This is the right side member of the drone's body, from y -210 to 245. Datum: x from the centreline, y forward, z up from its underside. Crossbeams 80 mm high butt on x 95 at y -203.5, -20.5 and 238.5, with M5 screws at z 13, 31, 49, 67. Arms leave x 115, y ±115, z 59 at 45°, on M5 screws at y ±75 and ±161, z 14 and 69. Each lifts 220 N, 617 mm out, and sends a 10 mm cable into the front bay. Half the tank's 200 N hangs at x 133, y -55 and 75 (M5). Legs bolt underneath: M5, x 107 and 123, y -169, -129, 179, 219. Floor: M3, x 100, y 20, 90, 160. On top at x 105: handle M5, y -25, 127; guide and deck M4, y -167, -57, 51, 195. It gets hosed down, and its hollow is one sealed room with the front bay and its electronics: plugs shut both ends and every hole left open to the weather. 3,000 a year.

Each arm brings 220 × 0.617 = 136 N m. At 45° this splits into 96 N m of bending and 96 N m of twist, and twist calls for a closed box. With 3 mm webs and 5 mm top and bottom, a 20 × 80 mm box sees 96,000 / (2 × 17 × 75 × 3) = 13 MPa between its openings.

The bottom runs on outward as a 5 mm shelf to x 150, which takes the tank's bolts and the outer leg screws. The section is the same all along, so the beam is extruded in 6061-T6, sawn to 455 mm, drilled and anodised against the spray.

The 5 mm walls hold the M5, M4 and M3 threads. A side screw passes only one web, so a 10 mm hole in the opposite web lets screw and driver in. Rubber plugs then shut the 16 of these that would let water in: the 12 in the outer web, and the four in the inner web behind the middle crossbeam. Rounded slots, two in each web, lead the arms' cables through the hollow into the bay.

The part in build123d (millimetres):

```python
"""Side beam right."""

import math
from collections import namedtuple
from functools import cache
from build123d import *

ARM_Z = 420
PITCH = {3: 0.5, 4: 0.7, 5: 0.8, 6: 1, 10: 1}
CLEAR = {3: 3.4, 4: 4.5, 5: 5.5, 6: 6.6}
FRAME_Z, BEAM_H = 361, 80
BEAM_IN, BEAM_OUT, SHELF_OUT = 95, 115, 150
BEAM_WEB, BEAM_TOP, SHELF_T = 3, 5, 5
TAIL_Y, MIDDLE_Y, NOSE_Y = -210, -14, 245  # faces of the crossbeams
PORT_IN = 6.5
PORT_ZS = (13, 31, 49, 67)
AXIS_H = ARM_Z - FRAME_Z
ACCESS_D = 10
TOP_SCREW_X = 105
BAY_SLOT_Y, BAY_SLOT_Z, FEED_AT, FEED_SLOT = 22, 40, (34, 28), (30, 14)  # cable ways
FLOOR_EDGE_X, FLOOR_EDGE_YS = 100, (20, 90, 160)  # screws along the side beams
HANDLE_Y = 51
Arch = namedtuple("Arch", "span top high deep wide foot")
HANDLE = Arch(134, 100, 46, 14, 26, 18)
GUIDE_SCREW_Y = 55
DECK_SIDE_YS = (HANDLE_Y, 195)
ROOT_SCREWS = [(s, z) for s in (-46, 40) for z in (-45, 10)]  # along the beam and up
BATTERY_Y = -112
PAYLOAD_SCREWS = [(-141, -40), (-141, -26)]
TANK_MOUNT_X, TANK_MOUNT_YS = 133, (-55, 75)
LEG_D = 28
LEG_BEND = 56
LEG_Y = 25
FOOT_Y = 200
LEG_LEAN = 6.7
LEG_SPLAY = 16
LEG_SCREWS = [(x, y) for x in (107, 123) for y in (-20, 20)]
X = Vector(1, 0, 0)
Z = Vector(0, 0, 1)
SIDES = (1, -1)
CUT = Mode.SUBTRACT
Bore = namedtuple("Bore", "at along d depth kind", defaults=["drill"])  # kind: drill, tap, ream or seat (flat-bottomed)


def sin(angle):
    return math.sin(math.radians(angle))


def cos(angle):
    return math.cos(math.radians(angle))


def tan(angle):
    return math.tan(math.radians(angle))


def polar(r, angle, centre=(0, 0)):
    return centre[0] + r * cos(angle), centre[1] + r * sin(angle)


def drill_size(hole):
    """Diameter and full depth of the drill that starts a hole."""
    if hole.kind == "tap":
        return hole.d - PITCH[hole.d], hole.depth + 2 * PITCH[hole.d]
    return (hole.d - 0.25 if hole.d > 13 else round(hole.d - 0.2, 1), hole.depth + 1) if hole.kind == "ream" else (hole.d, hole.depth)


def drill(holes):
    for kind in ("seat", "drill", "ream", "tap"):
        tools = []
        for hole in (h for h in holes if h.kind == kind):
            d, deep = drill_size(hole)
            profile = [(0, 0), (hole.d / 2, 0), (hole.d / 2, hole.depth)]
            profile += [(d / 2, hole.depth), (d / 2, deep)] if d < hole.d else []
            profile += [(0, deep + (0 if kind == "seat" else 0.3 * d))]
            tools.append(Plane(Vector(hole.at), z_dir=hole.along) * Solid.revolve(Face(Wire.make_polygon([(r, 0, z) for r, z in profile])), 360, Axis.Z))
        if tools:
            add(tools, mode=CUT)


BEAM_SECTION = [(BEAM_IN, 0), (SHELF_OUT, 0), (SHELF_OUT, SHELF_T), (BEAM_OUT, SHELF_T), (BEAM_OUT, BEAM_H), (BEAM_IN, BEAM_H)]
PORT_YS = (TAIL_Y + PORT_IN, MIDDLE_Y - PORT_IN, NOSE_Y - PORT_IN)
ROOT_SPOTS = [(end * (BEAM_OUT - s), AXIS_H + z) for end in (-1, 1) for s, z in ROOT_SCREWS]
HANDLE_SCREW_YS = [HANDLE_Y + s * (HANDLE.span / 2 + HANDLE.foot / 2) for s in (-1, 1)]
GUIDE_SCREW_YS = [BATTERY_Y + s * GUIDE_SCREW_Y for s in SIDES]
LEG_TOP = (FRAME_Z - LEG_D / 2) / cos(LEG_LEAN)  # from the feet to the shelf, in the leg's plane
LEG_KNEE = polar(LEG_BEND, LEG_SPLAY, (FOOT_Y, LEG_BEND))
LEG_TOP_Y = LEG_KNEE[0] - (LEG_TOP - LEG_KNEE[1]) * tan(LEG_SPLAY)
LEG_SPOTS = [(x, LEG_Y + end * LEG_TOP_Y + y) for end in SIDES for x, y in LEG_SCREWS]
BEAM_SLOTS = [(BEAM_OUT, -BEAM_OUT, AXIS_H - 1, 52, 28), (BEAM_OUT, BEAM_OUT, AXIS_H - 1, 52, 28),
              (BEAM_IN, BAY_SLOT_Y + 4, BAY_SLOT_Z, 60, 34), (BEAM_IN, BEAM_IN + 4, AXIS_H - 11, 56, 30)]
BEAM_HOLES = [hole for y in PORT_YS for z in PORT_ZS for hole in (Bore((BEAM_OUT, y, z), -X, ACCESS_D, BEAM_WEB + 1), Bore((BEAM_IN, y, z), X, CLEAR[5], BEAM_WEB + 1))]
BEAM_HOLES += [hole for y, z in ROOT_SPOTS for hole in (Bore((BEAM_IN, y, z), X, ACCESS_D, BEAM_WEB + 1), Bore((BEAM_OUT, y, z), -X, CLEAR[5], BEAM_WEB + 1))]
BEAM_HOLES += [Bore((TOP_SCREW_X, y, BEAM_H), -Z, d, BEAM_TOP + 2, "tap") for d, ys in ((5, HANDLE_SCREW_YS), (4, [*GUIDE_SCREW_YS, *DECK_SIDE_YS])) for y in ys]
BEAM_HOLES += [Bore((x, y, 0), Z, 5, SHELF_T + 2, "tap") for x, y in LEG_SPOTS]
BEAM_HOLES += [Bore((TANK_MOUNT_X, y, 0), Z, CLEAR[5], SHELF_T + 1) for y in TANK_MOUNT_YS]
BEAM_HOLES += [Bore((FLOOR_EDGE_X, y, 0), Z, 3, SHELF_T + 1, "tap") for y in FLOOR_EDGE_YS]
BEAM_CUTS = {1: (BEAM_SLOTS, BEAM_HOLES),
             -1: (BEAM_SLOTS + [(BEAM_OUT, *FEED_AT, *FEED_SLOT)], BEAM_HOLES + [Bore((-x, y, 0), Z, 4, SHELF_T + 2, "tap") for x, y in PAYLOAD_SCREWS])}


def beam_section():
    with BuildSketch() as section:
        Polygon(*BEAM_SECTION, align=None)
        fillet(section.vertices(), 0.8)
        with Locations(((BEAM_IN + BEAM_OUT) / 2, (BEAM_H + SHELF_T - BEAM_TOP) / 2)):
            RectangleRounded(BEAM_OUT - BEAM_IN - 2 * BEAM_WEB, BEAM_H - SHELF_T - BEAM_TOP, 1, mode=CUT)
    return section.sketch


def side_beam(slots, holes):
    with BuildPart() as beam:
        extrude(Plane.XZ.offset(-NOSE_Y) * beam_section(), amount=NOSE_Y - TAIL_Y)
        for x, y, z, length, height in slots:
            with BuildSketch(Plane.YZ.offset(x)):
                with Locations((y, z)):
                    SlotOverall(length, height)
            extrude(amount=BEAM_WEB + 1, both=True, mode=CUT)
        drill(holes)
    return beam.part


@cache
def make_side_beam_right():
    return side_beam(*BEAM_CUTS[1])


result = make_side_beam_right()
```
